- Holds two parallel steel tubes in the bottom of a grit hopper: one draws up grit, the other brings air down to its mouth.
- Datum: centreline and inner face of the sloping hopper wall.
- Grit tube: 13 mm outside, axis on the centreline, 26 mm off the wall, running up the slope.
- Air tube: 10 mm outside, same height off the wall, axis 13.5 mm to one side.
- Two M6 studs stand on the wall, 30.5 mm from the centreline on the air tube's side and 70 mm apart along the slope. Each has a weld collar 7.5 mm across and 1 mm high. Nuts with 12 mm washers go on from inside.
- A hose on the grit tube may be tugged sideways with 50 N, 165 mm above the middle of the studs.
- Buried in moving abrasive. The tubes are fixed for good; the whole comes off the studs for cleaning.
- 2,000 a year.

The gap between the tubes is 13.5 − 6.5 − 5 = 2 mm. A 2 mm upright plate fits it exactly, touches both tubes, and can be welded to one on each face. So the bracket is a folded angle, 36 × 36 × 2 mm and 100 mm long, in S235.

The upright leg stands 36 mm off the wall, past the grit tube's far side at 32.5 mm, so both tubes lie fully against it. The other leg lies on the wall and carries two 8.5 mm holes, which pass the studs' 7.5 mm collars. The holes are 24 mm from the upright's face. That leaves about 6 mm between washer and air tube.

A 50 N tug gives 50 × 165/70 + 50/2 = 143 N sideways on the upper stud, little for M6. The part is laser-cut, folded, welded to its tubes and then zinc-plated.

The part in CadQuery (millimetres):

```python
"""Pickup bracket.

The origin lies on the wall's inner face, midway between the studs along the slope and 6.5 mm from the
centreline, on the air tube's side. x points away from the centreline, y up the slope and z off the wall.
"""

import cadquery as cq

T_HEAVY = 2
STUD_HOLE = 8.5
ANGLE = 36
BRACKET_L = 100
BRACKET_STUDS = [(ANGLE - 12, y) for y in (-35, 35)]

bend = 2 * T_HEAVY  # outer bend radius; the inner one is T_HEAVY

bar = (
    cq.Workplane("XZ")
    .moveTo(ANGLE, 0)
    .lineTo(bend, 0)
    .tangentArcPoint((0, bend), relative=False)
    .lineTo(0, ANGLE)
    .lineTo(T_HEAVY, ANGLE)
    .lineTo(T_HEAVY, bend)
    .tangentArcPoint((bend, T_HEAVY), relative=False)
    .lineTo(ANGLE, T_HEAVY)
    .close()
    .extrude(BRACKET_L / 2, both=True)
)

holes = cq.Workplane("XY").pushPoints(BRACKET_STUDS).circle(STUD_HOLE / 2).extrude(6, both=True)

result = bar.cut(holes)
```
